A hand-turned prosthetic wrist is held together by this piece, which is screwed to the end of a turning plug and slides on the rear face of a fixed acetal flange. Both faces lie in one plane, z 0: the plug's end is 32.8 mm across, with three M2.5 threads 4.5 mm deep on a 21 mm circle, and the flange reaches from there to 39.4 mm. The surrounding bore is 40 mm, and a slip ring starts at z 4, with a 5 mm rotor and its wires on the axis. Springs press the piece on the flange with 172 N all round; a heavy bag can put 330 N on one edge. It meets sweat, and 300 are needed a year.

This is a flat disc under a modest load, so it is cut by laser from 2.66 mm stainless 304, then drilled, countersunk and passivated. Stainless gives the acetal a hard face to slide on that sweat doesn't pit easily.

The outside is 39.4 mm. It covers the whole flange and clears the bore by 0.3 mm.

The edge load decides the thickness. It is worst midway between two screws, 14.5 mm outside the line through them, where the section is 26.8 mm wide net of both screw heads. That is 330 × 14.5 / 31.6 mm³ = 151 MPa, about three quarters of the 205 MPa at which 304 yields.

The heads must not reach the slip ring, so the three holes are countersunk to 5.6 mm for M2.5 × 6 screws, which enter the plug by 3.3 mm. The disc ends at z 2.66 and leaves 1.3 mm. A 10 mm hole clears the rotor and its wires.

CAD program (build123d, mm):

```python
"""Wrist retainer."""

import math
from build123d import *

UP = (Align.CENTER, Align.CENTER, Align.MIN)
SINK_HOLE = 2.9
SINK_D = 5.6
FRICTION_D = 39.4
RETAINER_THICK = 2.66
RETAINER_CIRCLE = 21
RETAINER_BORE = 10


def polar(r, angle, centre=(0, 0)):
    return (centre[0] + r * math.cos(math.radians(angle)), centre[1] + r * math.sin(math.radians(angle)))


def on_circle(d, count, first=0):
    return [polar(d / 2, first + k * 360 / count) for k in range(count)]


RETAINER_SCREWS = on_circle(RETAINER_CIRCLE, 3)

with BuildPart() as retainer:
    Cylinder(FRICTION_D / 2, RETAINER_THICK, align=UP)
    Hole(RETAINER_BORE / 2)
    with Locations(*[(x, y, RETAINER_THICK) for x, y in RETAINER_SCREWS]):
        CounterSinkHole(SINK_HOLE / 2, SINK_D / 2, counter_sink_angle=90)

result = retainer.part
```
